Please design the repeating strip of a training bench's top. Strips lie side by side, lengthwise, and together make a work surface 1190 mm long and 800 mm deep. A 1.5 mm plastic cap closes each end within that length.

The strips rest on two cross rails, 30 mm wide and 880 mm apart between centres; the outermost two also lie along rails of their own. M5 screws come up through the rails every 80 mm, two on each strip's middle line, into hammer nuts. Equipment is fixed anywhere on top with the same nuts, whose necks are 5.8 mm wide, in rows 20 mm apart that continue from strip to strip. The surface may stand up to 20 mm above the rails.

Someone may lean 300 N on one strip at mid-span. It is used in dry classrooms. We need 1,350 a year.

The rail screws fix the width at 80 mm, and the caps leave 1187 mm of length. A constant section does everything else, so I saw it from stock 15 × 80 table profile in 6063-T6 and anodise it. No die has to be paid for, and no holes are drilled.

Four slots on top lie 10 and 30 mm either side of the middle, so the 20 mm rows run on across each joint. One slot underneath takes the rail screws. Each mouth is 6.2 mm wide under a 2 mm lip, and opens into an 11 mm cavity in which a hammer nut turns. Small round ports between the top slots take the caps' pegs.

Closed chambers lighten the lower half. The section keeps I ≈ 12,600 mm⁴. Over the 850 mm clear span, 300 N gives 300 × 850/4 × 7.5/12,600 = 38 MPa and about 4 mm of sag, which 6063-T6 carries easily.

CAD program (CadQuery, mm):

```python
"""Plank."""

import cadquery as cq

SIDES = (-1, 1)
MOUTH = 6.2
LIP = 2
TOP_LENGTH = 1190
PLANK_W, PLANK_T, PLANK_CAP_T, SLOT_PITCH = 80, 15, 1.5, 20
PLANK_CAVITY, PLANK_SLOT_DEPTH, PLANK_PORT, PLANK_PORT_DEPTH, PLANK_WALL = 11, 6.5, 5, 4.2, 1.7
PLANK_L = TOP_LENGTH - 2 * PLANK_CAP_T


def mirrored(half):
    """A closed outline from its half on the +x side."""
    return [*half, *((-x, y) for x, y in reversed(half))]


PLANK_PORTS = [(k * SLOT_PITCH, -PLANK_PORT_DEPTH) for k in (-1, 0, 1)]


def make_plank():
    """Four slots on top (y = 0), one underneath, a groove in each edge."""
    mouth, half = MOUTH / 2, PLANK_CAVITY / 2
    groove = mirrored([(half, -PLANK_SLOT_DEPTH), (half, -LIP), (mouth, -LIP), (mouth, 1)])
    slot = cq.Workplane("XY").polyline(groove).close().extrude(PLANK_L)

    plank = (
        cq.Workplane("XY")
        .center(0, -PLANK_T / 2)
        .rect(PLANK_W, PLANK_T)
        .extrude(PLANK_L)
        .edges("|Z")
        .fillet(0.8)
    )
    edge_grooves = (
        cq.Workplane("XY")
        .pushPoints([(i * PLANK_W / 2, -PLANK_T / 2) for i in SIDES])
        .rect(5, 5)
        .extrude(PLANK_L)
    )
    plank = plank.cut(edge_grooves)

    for k in range(4):
        plank = plank.cut(slot.translate(((k - 1.5) * SLOT_PITCH, 0, 0)))
    plank = plank.cut(slot.rotate((0, 0, 0), (0, 0, 1), 180).translate((0, -PLANK_T, 0)))

    ports = cq.Workplane("XY").pushPoints(PLANK_PORTS).circle(PLANK_PORT / 2).extrude(PLANK_L)
    chambers = (
        cq.Workplane("XY")
        .pushPoints([(i * x, -(PLANK_T + PLANK_SLOT_DEPTH) / 2) for i in SIDES for x in (13.9, 29)])
        .rect(13.4, PLANK_T - PLANK_SLOT_DEPTH - 2 * PLANK_WALL)
        .extrude(PLANK_L)
        .edges("|Z")
        .fillet(0.8)
    )
    return plank.cut(ports).cut(chambers)


result = make_plank()
```
